When a loaded weight arm comes down, it lands on a buffer on top of a short post, and this brace steadies that post against the machine's tall drive post. Both stand on the same floor rail, with 355 mm between their facing sides; the stop post is 60 mm square and its near side is 188 mm high above the rail. The arm rests sloping 35 degrees down away from the drive post, and its underside is 214 mm above the rail at the stop post and higher toward the drive post. A hard landing pushes the stop post's top toward the drive post with about 3.3 kN. The product needs one brace, so 600 a year, for indoor use.

Without a brace, the landing's 3.3 kN would lever the stop post over on the thin top wall of the rail. A tube between the two posts turns that into a push along its length.

I use 60 x 60 x 3 tube in S235, the same width as the stop post, so the two weld flush. Strength does not set the size. The landing pushes about 167 mm above the rail, and the brace's middle line crosses the middle of the stop post at 106 mm, so with no help from the post's foot the tube takes 3.3 x 167 / 106 / cos 20° = 5.5 kN. Over 661 mm² that is about 8 MPa. The brace falls 20 degrees from the drive post to the stop post, which makes a closed frame with the rail. At the stop post its top edge is about 65 mm under the resting arm.

Both ends are sawn at the same 20 degrees, so they are parallel and one saw setting cuts them. The length is 378 mm. Welding seals both ends, so the underside has an 8 mm vent.

The part in CadQuery (millimetres):

```python
"""Brace. x runs down along it from the middle of its drive post end, and +y is its upper side."""

import cadquery as cq
from math import cos, radians, sin, tan

RAIL = (40, 80, 2.5)
SQUARE = (60, 60, 3)
HALF_SQUARE = SQUARE[0] / 2
FLANGE_T = 6
VENT = 8  # for hollows that welding closes
ARM_Y = 66
ARM_ANGLE = -35
STOP_AT = 450
BUFFER_T = 15
BRACE_SLOPE = 20
STOP_Y = (
    ARM_Y
    + STOP_AT * cos(radians(ARM_ANGLE))
    + (HALF_SQUARE + BUFFER_T + FLANGE_T) * sin(radians(ARM_ANGLE))
)


def tube(size, length, start=0, end=0):
    """A rectangular tube along x, with its ends mitred about z."""
    w, h, wall = size
    stock = cq.Workplane("YZ", origin=(-w, 0, 0))
    outer = stock.rect(w, h).extrude(length + 2 * w).edges("|X").fillet(2 * wall)
    inner = (
        stock.rect(w - 2 * wall, h - 2 * wall)
        .extrude(length + 2 * w)
        .edges("|X")
        .fillet(wall)
    )
    start_dx = w * tan(radians(start))
    end_dx = w * tan(radians(end))
    mitred = (
        cq.Workplane("XY")
        .polyline([(-start_dx, -w), (length - end_dx, -w), (length + end_dx, w), (start_dx, w)])
        .close()
        .extrude(h, both=True)
    )
    return outer.cut(inner).intersect(mitred)


def vent(x, face):
    """A hole in the wall at y = face, which lets the welding gas out."""
    return cq.Workplane("XZ", origin=(x, face, 0)).circle(VENT / 2).extrude(VENT / 2, both=True)


brace = tube(
    SQUARE,
    (STOP_Y - HALF_SQUARE - RAIL[0] / 2) / cos(radians(BRACE_SLOPE)),
    -BRACE_SLOPE,
    -BRACE_SLOPE,
).cut(vent(4 * VENT, -HALF_SQUARE))

result = brace
```
